A valve needle has to meet its seat on centre, while thick PVC paste flows past it to the outlet. Design the piece that steadies the needle just above the seat.

- It sits in a stainless nozzle, in a reamed bore of 7.00 mm that is open at the top and 14.3 deep; it ends 4.9 above the seat. Under it the nozzle has a recess of 6.8 mm, 1 mm deep, and then a well of 5 mm that leads to the seat. It must stay put without a fastener of its own.
- The needle is hardened and ground, 2.52 mm, and slides 0.5 mm.
- The outlet below is 2 mm in diameter. The guide must pass at least twice that area.
- Paste at up to 6 bar; cleaned with solvent.
- Yearly need: 3,600.

A round bush with drilled passages could clog, and would cost three more holes. I use triangular brass bar instead: turning its corners to 7.03 mm leaves three narrow lands, and the bar's own flats become the passages. The 0.03 mm of interference holds it in the nozzle, and a 0.3 mm chamfer at the lower end starts it straight.

The flats lie 2.5 mm from the axis. Each opens 3.4 mm² against the bore, 10 mm² together, where the outlet has 3.1. That is three times the area. Under the guide the paste turns inward through the 1 mm recess, which opens 15.7 mm² around the well's rim. Between flat and needle bore 1.2 mm of wall remains.

The bore is 2.6 mm, so the needle can stray 0.04 mm to a side within the guide. A length of 6 mm, over twice the needle's diameter, limits its tilt to 0.08 in 6. At the seat, 4.9 mm lower, the guide alone thus allows 0.04 + 4.9 × 0.08 / 6 = 0.105 mm to a side, from which the cone still finds the 2 mm outlet and centres the needle. C360 cuts freely and is softer than the needle, so the cheap part wears first.

The model, in CadQuery:

```python
"""Needle guide. z runs up the needle's axis from the valve's origin; the seat lies at -56.9, the guide's lower end at -52."""

import math
import cadquery as cq

NEEDLE_D = 2.5
GUIDE_D = 7
GUIDE_Z = (-52, -46)
GUIDE_FLAT = 2.5
GUIDE_PRESS = 0.03


def ring_of(diameter, angles):
    return [(diameter / 2 * math.cos(math.radians(a)), diameter / 2 * math.sin(math.radians(a))) for a in angles]


def plan(z=0):
    return cq.Workplane("XY", origin=(0, 0, z))


def guide_section():
    return ring_of(4 * GUIDE_FLAT, (90, 210, 330))


d = GUIDE_D + GUIDE_PRESS
length = GUIDE_Z[1] - GUIDE_Z[0]

guide = (
    plan(GUIDE_Z[0])
    .circle(d / 2)
    .extrude(length)
    .faces("<Z")
    .edges()
    .chamfer(0.3)
)
flats = plan(GUIDE_Z[0]).polyline(guide_section()).close().extrude(length)
guide = guide.intersect(flats)  # the paste passes three flats
guide = guide.cut(plan(GUIDE_Z[0]).circle((NEEDLE_D + 0.1) / 2).extrude(length))

result = guide
```
